Floor of a survey drone's hub. Datum: hub centre, nose to −x, mm; M3 screws.

- Tube saddles, four arms at 45° to the axes: screws at radii 48 and 82, 16 either side of the arm; one more on its line at 48.
- Speed controllers, 24 × 44, centred 64 out on each axis, screws 16 either side. They need cooling through this plate.
- Power board, 76 square: 30.5 square pattern.
- Rack posts: (±66, ±60).
- Camera yoke, underneath: (−106, ±5.5).
- Printed wall, 200 outside: radius 94.5, at ±15° and at 17° and 29° either side of 90° and 270°.
- Radio pod, underneath: (±37, −61.5), nuts captive here; 12 mm cable grommet at (30.6, −73).

A hard landing puts up to 361 N up and 319 N down on an arm's saddles. Air moves past outside the wall. Water must drain. 60 a year.

The controllers' heat settles the material: 6061-T6 sheet, 2 mm thick, where a laminate would insulate them. It is laser cut, since every feature is a hole or an edge, then tumbled to break the edges and anodised black.

The disc is 210 mm across, so 5 mm of rim stands outside the wall in the moving air. A tab 28 mm wide runs out to x = −113, so its edge lies 7 mm beyond the yoke's screw centres.

Screw holes are 3.2 mm, but the ten for the wall are 3.6 mm, because a printed part won't match a laser-cut pattern closely. The pod's two holes are for self-clinching nuts, pressed in after anodising, so the pod can be unscrewed from below. They are 4.25 mm, +0.08 and −0, because an M3 nut's shank measures up to 4.22 mm: a 4.2 mm hole would be 0.05 mm too small.

Four slots of 20 × 4 mm drain the hub. They lie at radius 43, in the gap between the board's edge at 38 and the controllers at 52.

The part in build123d (millimetres):

```python
"""Lower plate. The speed controllers' heat sink: they are screwed to it on thermal paste."""

import math
from build123d import *

sin = lambda a: math.sin(math.radians(a))
cos = lambda a: math.cos(math.radians(a))
ARMS = (225, 315, 45, 135)
BAYS = tuple(a - 45 for a in ARMS)  # the room between two arms, with the speed controller of the next
M3_CLEAR = 3.2
M3_COARSE = 3.6  # ISO 273 coarse, where the cut plate meets the printed wall
GROMMET_HOLE = 12
CLAMP_AT = (48, 82)  # along the arm
CLAMP_BOLT = 16
PLATE_T, PLATE_R = 2, 105
LUG_R = 94.5
NOSE_W, NOSE_X = 28, -113
DRAIN_X, DRAIN_L, DRAIN_W = 43, 20, 4  # slots in the floor
WALL_SCREW_ANGLES = (17, 29)  # to each side of the flanks' middles
SOCKET_FOOT_ANGLE = 15  # a wall screw at each end of the battery socket's seat leads the plug's force into the lower plate
POST_X = 66
POST_Y = 60
POD_SCREWS, POD_WAY = ((-37, -61.5), (37, -61.5)), (30.6, -73)
CLINCH_HOLE = 4.25  # +0.08 and -0, for the shank of an M3 self-clinching nut
BAR_X = -106
BROW_X = -122
BAR_SCREW_Y = 5.5
POWER_HOLES = 30.5
ESC_X = 64
ESC_SCREWS = ((0, -16), (0, 16))


def turned(point, angle):
    """A point of the plane, turned about the origin."""
    return point[0] * cos(angle) - point[1] * sin(angle), point[0] * sin(angle) + point[1] * cos(angle)


def moved(points, x=0, y=0):
    return [(p[0] + x, p[1] + y) for p in points]


def corners(x, y):
    return [(-x, -y), (x, -y), (x, y), (-x, y)]


CLAMP_BOLTS = [turned((r, side * CLAMP_BOLT), a) for a in ARMS for r in CLAMP_AT for side in (-1, 1)]
ROOT_SCREWS = [turned((CLAMP_AT[0], 0), a) for a in ARMS]
WALL_SCREWS = [turned((LUG_R, 0), flank + side * a) for flank in (90, 270) for side in (-1, 1) for a in WALL_SCREW_ANGLES]
WALL_SCREWS += [turned((LUG_R, 0), side * SOCKET_FOOT_ANGLE) for side in (-1, 1)]
POSTS = corners(POST_X, POST_Y)
BAR_SCREWS, BROW_SCREWS = ([(x, -BAR_SCREW_Y), (x, BAR_SCREW_Y)] for x in (BAR_X, BROW_X))
POWER_SCREWS = corners(POWER_HOLES / 2, POWER_HOLES / 2)
ESC_HOLES = [turned(p, b) for b in BAYS for p in moved(ESC_SCREWS, ESC_X)]
LOWER_PLATE_HOLES = {M3_CLEAR: [*CLAMP_BOLTS, *ROOT_SCREWS, *POSTS, *BAR_SCREWS, *POWER_SCREWS, *ESC_HOLES], M3_COARSE: WALL_SCREWS, CLINCH_HOLE: POD_SCREWS, GROMMET_HOLE: [POD_WAY]}


def lower_plate_outline():
    with BuildSketch() as outline:
        Circle(PLATE_R)
        with Locations((NOSE_X / 2, 0)):
            Rectangle(-NOSE_X, NOSE_W)
        fillet(outline.vertices().filter_by(lambda v: v.X < 0), 4)
        with PolarLocations(DRAIN_X, len(BAYS)):
            SlotOverall(DRAIN_L, DRAIN_W, rotation=90, mode=Mode.SUBTRACT)  # drains, just outside the power board's edge
    return outline.sketch


outline = lower_plate_outline()
holes = LOWER_PLATE_HOLES
thickness = PLATE_T

with BuildPart() as flat:
    extrude(outline, amount=thickness)
    for d, places in holes.items():
        with Locations(*places):
            Hole(d / 2)

result = flat.part
```
